The last sorting lane of a vibratory feeder keeps U-shaped brackets that stand open side down and sheds all others outward. This part is its floor.

Datum: the bowl's axis; angles negative clockwise, heights above the bench.
- Lane from -128° to -195°, level along the feed. The pieces before and after it will continue its surface.
- An upright rail, 1.9 mm thick and 4 high, stands on it between radii 252.6 and 254.5, its foot at 317.2 mm. The inner leg of a good bracket hooks behind it.
- A fence guards the low side as far as -131.5°. From -170° a wall 1.9 mm thick stands on the strip, 1.5 mm clear of the brackets.
- Brackets: 17 mm wide, 40 long, legs 1.6 thick; friction about 0.3.
- A plate under the lane reaches 298 mm.
- 120 a year; shaken at about 100 Hz.

Everything not hooked must leave between the fence's end and the wall's start, so the slope has to beat friction clearly. I bank the strip outward at 25°: 0.47 against 0.3.

Its inner edge is at radius 249, which leaves 3.6 mm behind the rail for a leg 1.6 mm thick, and little for a wrong bracket to rest on. The outer edge is at radius 273.5. That makes 27 mm of width: the bracket, its clearance, the wall, and 6 mm outside the wall where it can be welded without a bead in the lane. The outer edge is at 307.5 mm, so the underside stays more than 7 mm above the plate below.

With no climb the strip is part of a plain cone, rolled on edge from 1.9 mm stainless 304, which stands up to sliding steel.

The model, in CadQuery:

```python
"""Selector strip. So steep that, once the fence ends, only parts with a leg hooked behind the discharge rail stay on it.

The model starts on +x, with its upper outer edge at z = 0. In the feeder that start lies at -128 degrees and that edge 307.5 mm above the bench.
"""

import cadquery as cq

SHEET = 1.9
SELECTOR_R, SELECTOR_W, SELECTOR_BANK, SELECTOR_ANGLES = 273.5, 27, 25, (-128, -195)

start, end = SELECTOR_ANGLES

# The section starts at its upper outer edge; the strip falls outward by its bank and runs clockwise.
result = (
    cq.Workplane("XZ")
    .moveTo(SELECTOR_R, 0)
    .polarLine(SELECTOR_W, 180 - SELECTOR_BANK)
    .polarLine(SHEET, 270 - SELECTOR_BANK)
    .polarLine(SELECTOR_W, -SELECTOR_BANK)
    .close()
    .revolve(start - end, (0, 0, 0), (0, -1, 0))
)
```
